Wanted: a strut that stops a drone's landing leg from splaying outward when it lands. It runs from a clamp on the leg up to a lug under the tank.

- Both ends take an M5 bolt. The bolts are parallel and 245.3 mm apart.
- At the leg, two clamp ears pinch the strut's end between flat faces 2 mm apart. The leg's surface is 18.5 mm from this bolt.
- At the tank, the strut lies against one flat face of a 4 mm lug. This face is in line with one of the clamp's faces.
- Load: 300 N of pull in a hard landing, and as much push when the skid is knocked inward.
- It is hosed down and must not hold water.
- Need: 3,000 a year.

The ends must be flat and 2 mm thick, but a plain strip, 23 by 2 mm, could buckle at about 176 N over this length if its ends tilt, short of the 300 N push. A tube is stiff in every direction, and its ends can be pressed into the flats, so one piece of tube does it all without welds or end fittings.

I take 15 × 1 mm. Its two walls pressed together give the 2 mm, and the flat comes out 23 mm wide. Beside a 5.5 mm hole that leaves 35 mm², under 9 MPa at 300 N. The flats run 10 mm past each bolt, clear of the leg, and 16 mm inward before the tube opens out over another 18 mm.

5052 is soft enough to press flat. The tube is cut, pressed, punched and drilled. On the standing drone the strut rises at 25° and its bolts lie nearly level, so 2 mm drains on the centreline, 40 mm from the bolt, would sit halfway up the tube's sides and leave over 1.5 ml in the lower end. Instead, each end has two 4 mm holes where the tube begins to open, drilled through both walls 20 mm from the bolt and 7 mm to either side of the centreline. The lower one drains all but a drop, whichever way round the strut is fitted, and the 28 mm² left there carries 300 N at 11 MPa.

The model, in build123d:

```python
"""Brace. A tube pressed flat at both ends. x runs from the lower bolt to the upper."""

import math
from build123d import *

DECK_Z = 582  # arm roots over the floor
GAP = 60  # between the frame plates
PLATE = 1.9
HALF = GAP / 2
TOP = HALF + PLATE
CLEAR = {3: 3.4, 4: 4.5, 5: 5.5, 6: 6.6}
LEG_X = 181
LEG_Y = (-55, 140)
LEG_TILT = 16.5
LEG_SPLAY = 15
LEG_START = 22
LEG_STRAIGHT = 80
LEG_BEND_R = 100
FOOT_D = 38
LEG_SPAN = (DECK_Z - TOP - FOOT_D / 2) / math.cos(math.radians(LEG_TILT))
LEG_KNEE = (LEG_START + LEG_STRAIGHT + LEG_BEND_R * math.sin(math.radians(LEG_SPLAY)), LEG_BEND_R * (1 - math.cos(math.radians(LEG_SPLAY))))
LEG_LOWER = (LEG_SPAN - LEG_KNEE[0]) / math.cos(math.radians(LEG_SPLAY))
LEG_SPREAD = LEG_KNEE[1] + LEG_LOWER * math.sin(math.radians(LEG_SPLAY))
BRACE_D, BRACE_WALL, BRACE_FLAT, BRACE_EYE, BRACE_UP, BRACE_TOP = 15, 1, 26, 10, 112, (76, -44, -368)
BRACE_VENT = (4, 20, 7)  # drains: size, place from each bolt, and to either side of the centreline; the lower one empties the tube
CLAMP_EAR = 31


def sin(degrees):
    return math.sin(math.radians(degrees))


def cos(degrees):
    return math.cos(math.radians(degrees))


def spot(place, *point):
    return (place * Pos(*point)).position


def way(place, *direction):
    return spot(place, *direction) - place.position


def leg_socket_place(side, y):
    """z runs up the leg's axis, x outward."""
    return Pos(side * LEG_X, y, -TOP) * Rot(0, 0, 180 * (side < 0)) * Rot(0, -LEG_TILT, 0)


def leg_place(side, end):
    """The leg splays toward its own y: forward for end 0, back for end 1."""
    return leg_socket_place(side, LEG_Y[end]) * Rot(0, 0, 180 * ((side < 0) == bool(end)))


def leg_point(up):
    """On the leg's axis, so far up from the skid's."""
    return Vector(0, LEG_SPREAD - up * sin(LEG_SPLAY), up * cos(LEG_SPLAY) - LEG_SPAN)


def brace_places(side):
    """The clamp (z up the leg, x toward the tank), and the brace (x along it from its lower eye, z along its bolts), and the brace's length."""
    leg = leg_place(side, 0)
    centre, up = spot(leg, leg_point(BRACE_UP)), way(leg, 0, -sin(LEG_SPLAY), cos(LEG_SPLAY))
    top = Vector(side * BRACE_TOP[0], *BRACE_TOP[1:])
    normal = up.cross(top - centre).normalized()
    inward = normal.cross(up)
    eye = centre + inward * CLAMP_EAR
    return Location(Plane(centre, x_dir=inward, z_dir=up)), Location(Plane(eye, x_dir=top - eye, z_dir=normal)), (top - eye).length


BRACE_L = brace_places(1)[2]

wide, flat, round_at = math.pi * (BRACE_D - BRACE_WALL) / 2 + BRACE_WALL, BRACE_FLAT - BRACE_EYE, BRACE_FLAT - BRACE_EYE + 1.2 * BRACE_D
def section(x, pressed, wall):
    with BuildSketch(Plane.YZ.offset(x)) as sketch:
        if pressed:
            SlotOverall(wide - 2 * wall, max(2 * (BRACE_WALL - wall), 0.02))
        else:
            SlotOverall(BRACE_D - 2 * wall + 0.02, BRACE_D - 2 * wall)
    return sketch.sketch
with BuildPart() as brace:
    loft([section(x, pressed, 0) for x, pressed in ((-BRACE_EYE, 1), (flat, 1), (round_at, 0), (BRACE_L - round_at, 0), (BRACE_L - flat, 1),
                                                    (BRACE_L + BRACE_EYE, 1))], ruled=True)
    loft([section(x, pressed, BRACE_WALL) for x, pressed in ((flat, 1), (round_at, 0), (BRACE_L - round_at, 0), (BRACE_L - flat, 1))], ruled=True, mode=Mode.SUBTRACT)
    with Locations((0, 0), (BRACE_L, 0)):
        Cylinder(CLEAR[5] / 2, BRACE_D, mode=Mode.SUBTRACT)
    with Locations(*[(x, k * BRACE_VENT[2]) for x in (BRACE_VENT[1], BRACE_L - BRACE_VENT[1]) for k in (-1, 1)]):
        Cylinder(BRACE_VENT[0] / 2, 2 * BRACE_D, mode=Mode.SUBTRACT)

result = brace.part
```
